- Closes a worm's housing in a robotic hand, takes the worm's thrust and carries its gearmotor. Five per hand, 1,500 a year.
- Datum: housing's end face on the worm's axis; z into the housing (mm).
- Housing: bore 10.5, 2 deep, then 9.2. M1.6 threads at (4.4, 6.2) and (−4.4, −6.2).
- Thrust bearing: 9 outside, 4 high, washers 1.1 thick; the one on the cap has a 4.2 bore, the one on the worm a 4 bore. With a 0.3 shim it must end at the worm's shoulder, z 3.2.
- Gearmotor: 12 across, boss 4 across and 0.8 high, M1.6 threads at (0, ±3.75). Its 3 mm shaft must enter the worm's end, which reaches z −0.9, by 2.6; the shaft stands 5.2 from the motor's face.
- Neighbouring drives at 17 pitch at the finger pivots, 16.4 at this face.
- Thrust: 340 N out of the housing. Motor torque 0.26 N m. Grease, indoors.

Bearing, motor and worm must share one axis, so one milled 7075 piece locates all three.

- **Spigot.** It is 10.48 mm across and 1.8 mm high, and centres the cap with 0.02 mm of play.
- **Bearing pocket.** It is 9.03 mm across, with its floor at z −1.1. Bearing and shim then end at −1.1 + 4 + 0.3 = 3.2 mm.
- **Plate.** It measures 12 × 15.6 × 3.5 mm. The thickness puts the motor's face at z −3.5, so its shaft enters the worm by the 2.6 mm required.
- **Motor screws.** Their heads lie under the bearing, in a slot 3.5 mm wide that leaves a 0.8 mm web. Pan heads, 1.28 mm high, stay 0.3 mm below the bearing. The washer bridges the slot on about 32 mm², or 11 MPa.
- **Housing screws.** Two M1.6 screws at opposite corners take 170 N each: 170 / 1.27 mm² = 134 MPa.

The part in FreeCAD (millimetres):

```python
"""Bearing cap."""

import math

import FreeCAD as App
import Part
from FreeCAD import Vector

RUN = 0.03                      # play of the bearing in its pocket, and of the motor's boss in its bore
PILOT_PLAY, LEAD_IN = 0.02, 0.3 # of a spigot in its bore; the chamfer on both
CLEARANCE = {1.6: 1.8, 2: 2.2, 3: 3.2, 8: 8.2}
PAN_HEAD_ROOM = 3.5
THRUST_BEARING = (4, 9, 4)
CAP_W, CAP_L, CAP_T, CAP_R = 12, 15.6, 3.5, 1.6
CAP_POCKET, CAP_WEB, CAP_SPIGOT = 1.1, 0.8, (10.5, 1.8) # the spigot centres cap, bearing and gearmotor on the worm's bore
CAP_SCREWS = [(4.4, 6.2), (-4.4, -6.2)]
FACE_SCREWS = [(0, 3.75), (0, -3.75)]
MOTOR_BOSS = (4, 0.8)


def bore(d, at, depth):
    """A hole from the point at, down."""
    return Part.makeCylinder(d / 2, depth, Vector(*at), DOWN)


def slot(length, width, height, z):
    """An upright slot along y; length is between the centres of its ends."""
    r, y = width / 2, length / 2
    outline = Part.Wire([
        Part.LineSegment(Vector(r, -y, z), Vector(r, y, z)).toShape(),
        Part.Arc(Vector(r, y, z), Vector(0, y + r, z), Vector(-r, y, z)).toShape(),
        Part.LineSegment(Vector(-r, y, z), Vector(-r, -y, z)).toShape(),
        Part.Arc(Vector(-r, -y, z), Vector(0, -y - r, z), Vector(r, -y, z)).toShape(),
    ])
    return Part.Face(outline).extrude(Vector(0, 0, height))


DOWN = Vector(0, 0, -1)
CAP_BORES = [bore(THRUST_BEARING[1] + RUN, (0, 0, CAP_SPIGOT[1]), CAP_SPIGOT[1] + CAP_POCKET),
             bore(MOTOR_BOSS[0] + RUN, (0, 0, 0), CAP_T),
             *[bore(CLEARANCE[1.6], (*at, 0), CAP_T) for at in CAP_SCREWS + FACE_SCREWS]]


def make_bearing_cap():
    """Takes the worm's thrust and carries the gearmotor; its spigot centres it in the housing, and holds the bearing."""
    plate = Part.makeBox(CAP_W, CAP_L, CAP_T, Vector(-CAP_W / 2, -CAP_L / 2, -CAP_T))
    corners = [e for e in plate.Edges if abs(e.CenterOfMass.z + CAP_T / 2) < 1e-6]
    plate = plate.makeFillet(CAP_R, corners)

    spigot = Part.makeCylinder((CAP_SPIGOT[0] - PILOT_PLAY) / 2, CAP_SPIGOT[1])
    rim = [e for e in spigot.Edges if abs(e.CenterOfMass.z - CAP_SPIGOT[1]) < 1e-6]
    spigot = spigot.makeChamfer(LEAD_IN, rim)

    cap = plate.fuse(spigot).removeSplitter()
    cap = cap.cut(slot(math.dist(*FACE_SCREWS), PAN_HEAD_ROOM, CAP_T + CAP_SPIGOT[1], CAP_WEB - CAP_T))
    for hole in CAP_BORES:
        cap = cap.cut(hole)
    return cap.removeSplitter()


result = make_bearing_cap()
Part.show(result)
```
